One half of the handle housing of a measuring wheel, split along the pole's mid-plane. Datum: the pole's axis and the housing's foot.

- A 21 mm tube with a 1 mm wall enters 54 mm from below. A groove 1.5 mm deep faces this half, with 6.4 mm holes in it, 10 and 26 mm up.
- A lead of four bonded 1 mm cores, 2.4 mm over its corners, leaves the tube's top and must not be tugged.
- The display unit sits on a plane 81.5 mm up at the axis, falling 9.5 degrees to the front. It is 70 mm wide and runs from 49 mm behind to 44 mm in front. Its screw comes from below, 31 mm forward and 28.8 mm out. A tab on its bezel, 8 mm wide and 2 mm thick, reaches 3 mm back under the grip. The underside of its board lies 5.6 mm below the plane and needs a rest by the rear keys, 28 mm behind.
- A battery tray, 53.5 x 25.6 x 9.7 mm, lies in the grip and opens downwards. Its floor is centred 97 mm behind and 93 mm up, sloping 20 degrees down to the front. The door under it is 55 mm long. At its rear an 8 mm wide tab hooks 2.5 mm into the grip; at its front a 12 mm wide latch with a 1 mm barb snaps in, and a thumb must reach it.
- Five 2.9 mm tapping screws come from the other half and reach 9 mm into this one.
- A palm presses 100 N down, 88 mm behind the axis.
- Splashes, knocks, gloves. 20,000 a year.

The palm's 8.8 N·m has to get into the tube. The floor and a rib 52 mm up hold it, so each sees about 8.8 / 0.05 = 176 N, shared with the other half. A second rib stands at 26 mm, and both run back to tie the grip to the housing. Two studs enter the tube's holes and stop the head from pulling off or turning; they end 7.5 mm from the axis, which leaves the bore to the lead. A notched rib just over the tube grips the lead: its 2.0 mm hole nips 0.4 mm. A 2.3 mm hole would nip only 0.1 mm, which the tolerances of lead and moulding can use up. The designer of the other half is asked for the same 2.0 mm hole in its rib.

ABS with 2.4 mm walls is tough enough and looks clean. The shell is pulled sideways, so ribs and bosses all point that way; one slide forms the seat of the display and its screw hole. The screw sits in a recess open to the side.

Five bosses take tapping screws from the other half, each with a 1.5 mm spigot to enter it. The grip is 17 mm deep on this side. Ribs round the tray hold it and cover the ends where its contacts slide in.

The model, in CadQuery:

```python
"""Near shell.

Built with x forward, y up the pole's axis from the housing's foot, and z out from the parting.
The result is then turned 9.5 degrees about z, so that the display's seat is level and the pole's axis leans back.
"""

import math
import cadquery as cq

DRAFT, WALL = 0.6, 2.4
PILOT = 2.4
CLEAR = 3.2
BOSS = 6.2
LEAD_D = 2.0  # the rib's hole, which nips the four bonded cores by 0.4
BOARD_T = 1.6
TUBES = (29, 25, 21)
TUBE_IN = 54
GRIP_HALF = 17
DECK_ANGLE = -9.5
DECK = cq.Location((0, 81.5, 0), (0, 0, 1), DECK_ANGLE)  # the seam under the bezel
BAY = cq.Location((-99.5, 80.5, 0), (0, 0, 1), -20)  # the seam over the battery door
FOOT, KNEE, TOP, KNEE_DEEP = (-15.2, 10, -12.5, 16.3, 17.5, 10), (-15.6, 21, -12.3, 30.3, 40.3, 14.5), (-49.3, 21, -16.5, 35, 43.8, 16), 21
GRIP = [((-144.5, 122.5), (-140, 114), 5), ((-88, 108), (-89, 100), 250), ((-9, 76), (-9, 68), 1), ((-9, 17), (-9, 44), 1), ((-20.5, 22), (-19, 48), 3),
        ((-23.5, 36), (-25.5, 56.5), 12), ((-74, 63.5), (-75, 79), 250), ((-143.5, 89), (-134, 102), 13), ((-154.5, 78), (-149, 88.5), 3.5), ((-162.5, 89), (-153, 94), 7)]
GRIP_CROWN = [(0, 0), (0.45, 0.05), (0.72, 0.18), (0.9, 0.47), (1, 1)]  # share of the half width, share of the way to the flank
SHELL_SCREWS = [(16.5, 26), (-141, 105), (20, 52), (-58, 73), (-30, 52)]
TUBE_STUDS, STUD_TIP, LEAD_GRIP = (10, 26), 7.5, 59  # studs enter the tube's wall and leave its bore to the lead, which a rib grips over it
CRADLES = [(-30, 26), (-60, 52)]  # rear end, height
BEZEL_SCREW, BEZEL_SEAT = (31, 28.8), 8
BOARD_TOP = -4
DOOR_L = 55
LATCH_W = 12
LATCH_END = 33.1
THUMB_FLOOR = -5.3
DOOR_TAB = -4.3
TRAY = (53.5, 25.6, 9.7)
TRAY_AT = (-2.25, 12.2)


def at(x, y, z=0):
    return cq.Location((x, y, z))


def together(*solids):
    """Several solids on one stack, to be joined or cut in one go."""
    return cq.Workplane().newObject(list(solids))


def peg(d, tip, root, angle=DRAFT):
    """A drafted boss or core pin along z, d across at its tip."""
    root_r = d / 2 + abs(root - tip) * math.tan(math.radians(angle))
    return (
        cq.Workplane("XZ")
        .polyline([(0, tip), (d / 2, tip), (root_r, root), (0, root)])
        .close()
        .revolve(360, (0, 0, 0), (0, 1, 0))
        .val()
    )


def inset_corners(corners, inset):
    """The corners of a clockwise outline, with its sides moved in."""
    sides = [(b - a).normalized() for a, b in zip(corners[-1:] + corners, corners)]
    ways = [cq.Vector(s.y, -s.x, 0) for s in sides]
    return [c + (a + b) * (inset / (1 + a.dot(b))) for c, a, b in zip(corners, ways, ways[1:] + ways[:1])]


def drafted(points, height, angle=DRAFT):
    """A clockwise polygon in XY, extruded up or down; its walls lean in by the angle, or out if that is negative."""
    base = [cq.Vector(x, y, 0) for x, y in points]
    lean = abs(height) * math.tan(math.radians(angle))
    end = [c + cq.Vector(0, 0, height) for c in inset_corners(base, lean)]
    walls = zip(base, base[1:] + base[:1], end[1:] + end[:1], end)
    faces = [cq.Face.makeFromWires(cq.Wire.makePolygon(list(loop), close=True)) for loop in (base, end, *walls)]
    return cq.Solid.makeSolid(cq.Shell.makeShell(faces))


def block(x0, x1, y0, y1, z0, z1, angle=0):
    """A box or rib that has these sizes at z0, and is drafted toward z1."""
    return drafted([(x0, y0), (x0, y1), (x1, y1), (x1, y0)], z1 - z0, angle).moved(at(0, 0, z0))


def pilot(mouth, floor, d=PILOT):
    """The cored hole for a tapping screw."""
    return peg(d, mouth, floor, -DRAFT)


ACROSS = cq.Location((0, 0, 0), (1, 0, 0), -90)  # from the head's frame to one with z up
ON_DECK = DECK * ACROSS
ON_SEAT = ON_DECK * at(BEZEL_SCREW[0], -BEZEL_SCREW[1])


def outline(corners, radii):
    """A closed wire in XY, with each corner rounded by its radius."""
    corners = [cq.Vector(c) for c in corners]
    bends = []
    for before, corner, after, r in zip(corners[-1:] + corners, corners, corners[1:] + corners[:1], radii):
        back, ahead = (before - corner).normalized(), (after - corner).normalized()
        reach = r / math.tan(back.getAngle(ahead) / 2)
        bends.append((corner + back * reach, corner + ahead * reach, r))
    path = cq.Workplane("XY").moveTo(bends[-1][1].x, bends[-1][1].y)
    for start, end, r in bends:
        path = path.lineTo(start.x, start.y)
        if r:
            path = path.tangentArcPoint((end.x, end.y), relative=False)
    return path.close().val()


def head_corners(row, inset, rear_inset):
    """The near side of a section through the housing, from rear to front; its ends lean for draft."""
    rear, narrow, shoulder, half, front, _ = row
    rear, front, half = rear + rear_inset, front - inset, half - inset
    return [(rear, 0), (rear + 0.6, 0.7 * inset - narrow), (shoulder + 0.6 * inset + 0.1 * rear_inset, -half), (front - 0.8, -half), (front, 0)]


def head_section(row, inset, rear_inset):
    return outline(head_corners(row, inset, rear_inset), (0, 2, 2, row[-1] - inset, 0))


def housing(inset=0):
    """The near half of the housing, or of the room that lies so far inside it."""
    return cq.Solid.makeLoft(
        [
            head_section(FOOT, inset, inset).moved(cq.Location((0, inset, 0), (1, 0, 0), -91)),
            head_section(KNEE, inset, inset).moved(ON_DECK * at(0, 0, inset / 2 - KNEE_DEEP)),
            head_section(TOP, inset, 1.75 * inset).moved(ON_DECK),
        ],
        True,
    )


def grip(inset=0):
    """The near half of the grip, or of its room: outlines that blend from the parting to the flank."""
    levels = []
    for out, blend in GRIP_CROWN:
        corners = [cq.Vector(edge) * (1 - blend) + cq.Vector(flank) * blend for edge, flank, _ in GRIP]
        corners = inset_corners(corners, inset * (1 - 0.75 * blend))
        level = outline(corners, [r * (1 - 0.5 * blend) * (1 - inset / 8) for *_, r in GRIP])
        levels.append(level.moved(at(0, 0, out * (GRIP_HALF - inset))))
    return cq.Solid.makeLoft(levels)


def over_deck():
    return block(TOP[0] - 0.1, 90, -70, 0, 0, 70).moved(ON_DECK)


def door_gap():
    return block(-DOOR_L / 2, DOOR_L / 2, -20, 0, 0, 60, -DRAFT).moved(BAY)


def latch_gap():
    return block(DOOR_L / 2 - 1, LATCH_END + 0.1, -12, -1, 0, LATCH_W / 2 + 0.4, DRAFT).moved(BAY)


def thumb_recess(grow=0):
    """Across the grip, in front of the door; the latch catches on the wall behind it."""
    side = [(27, THUMB_FLOOR + grow), (36.5 + grow / 2, THUMB_FLOOR + grow), (45 + 1.5 * grow, -14), (27, -14)]
    return drafted(side, 20, -DRAFT).moved(BAY)


def tube_gap():
    return cq.Workplane("XZ", origin=(0, -3, 0)).circle(TUBES[2] / 2).extrude(-(TUBE_IN + 3)).val()


def screw_recess(grow=0):
    """At the front corner, open to the side, under the seat of the bezel's screw."""
    r = 3.3 + grow
    recess = (
        cq.Workplane("XY")
        .moveTo(r, 0)
        .threePointArc((0, r), (-r, 0))
        .lineTo(-5 - grow, -15)
        .lineTo(5 + grow, -15)
        .close()
        .extrude(-40)
    )
    return recess.val().moved(ON_SEAT * at(0, 0, grow - BEZEL_SEAT))


def mid_wall():
    return cq.Workplane(obj=housing(WALL / 2)).union(grip(WALL / 2))


def ribs():
    """The ribs and bosses inside the shell, trimmed to the middle of its wall."""
    inside = cq.Workplane().union(together(
        *[peg(BOSS, 0, 36).moved(at(x, y)) for x, y in SHELL_SCREWS],
        # they hold the tube and tie the grip to the housing
        *[block(x, 45, y - 0.6, y + 0.6, 0, 36, -DRAFT) for x, y in CRADLES],
    ))
    inside = inside.cut(tube_gap())
    inside = inside.union(together(*[peg(BOSS, STUD_TIP, 36).moved(at(0, y)) for y in TUBE_STUDS]))
    inside = inside.cut(together(*[pilot(STUD_TIP, 36, 3.2).moved(at(0, y)) for y in TUBE_STUDS]))

    inside = inside.union(block(-8, 8, LEAD_GRIP - 0.6, LEAD_GRIP + 0.6, 0, 36, -DRAFT))
    inside = inside.cut(cq.Workplane("XZ", origin=(0, LEAD_GRIP, 0)).circle(LEAD_D / 2).extrude(2, both=True))

    inside = inside.union(thumb_recess(2))
    # and a rib beside the door's tab
    inside = inside.union(block(-DOOR_L / 2 - 2.6, -DOOR_L / 2 - 1.2, -8, DOOR_TAB + 1.8, 4.2, 12).moved(BAY))

    # ribs round the battery tray
    tray = BAY * at(TRAY_AT[0], 0)
    for side in (-1, 1):
        inside = inside.union(together(
            # a ledge over the whole slot keeps the contacts in
            block(-1.5, 1.5, -0.8, 0.8, 8.3, 20, -DRAFT).moved(tray * at(side * (TRAY[0] / 2 - 1.5), 1.5)),
            block(-4, 4, -0.6, 0.6, 8.3, 20, -DRAFT).moved(tray * at(side * (TRAY[0] / 2 + 1), 8)),
            block(-0.6, 0.6, -2, 4, 0, 20, -DRAFT).moved(tray * at(side * 14, TRAY_AT[1])),
        ))
    inside = inside.cut(
        block(-TRAY[0] / 2 - 0.2, TRAY[0] / 2 + 0.2, TRAY_AT[1] - TRAY[2] - 0.2, TRAY_AT[1] + 0.2, 0, TRAY[1] / 2 + 0.1, DRAFT).moved(tray)
    )

    # ledges over the bezel's tab and under the board's keys
    inside = inside.union(block(TOP[0] - 4, TOP[0], -0.3, 4, 0, 12, -DRAFT).moved(DECK))
    inside = inside.union(block(-27, -25.6, -10, BOARD_TOP - BOARD_T - 0.1, 11, 36, -DRAFT).moved(DECK))

    inside = inside.union(screw_recess(1.8))
    inside = inside.union(peg(6.6, -BEZEL_SEAT, 0, 0).moved(ON_SEAT))
    inside = inside.union(block(-3.3, 3.3, -8, 0, -BEZEL_SEAT, 0).moved(ON_SEAT))
    return inside.intersect(mid_wall())


def shell():
    """The near shell, with ribs and bosses but without their holes."""
    return (
        cq.Workplane(obj=housing())
        .union(grip())
        .cut(together(housing(WALL), grip(WALL), tube_gap()))
        .union(ribs())
        .cut(together(
            over_deck(),
            door_gap(),
            latch_gap(),
            thumb_recess(),
            screw_recess(),
            block(TOP[0] - 3.2, -40, -2.2, 0.05, 0, 4.2).moved(DECK),
        ))
        .cut(peg(CLEAR, -BEZEL_SEAT, 0).moved(ON_SEAT))
    )


def levelled(part):
    """Turned so that the bezel's seat is level."""
    return part.rotate((0, 0, 0), (0, 0, 1), -DECK_ANGLE)


near = (
    shell()
    .union(together(*[peg(BOSS, -1.5, 0, 0).moved(at(x, y)) for x, y in SHELL_SCREWS]))  # spigots enter the far shell
    .cut(together(*[pilot(-1.5, 11).moved(at(x, y)) for x, y in SHELL_SCREWS]))
)

result = levelled(near)
```
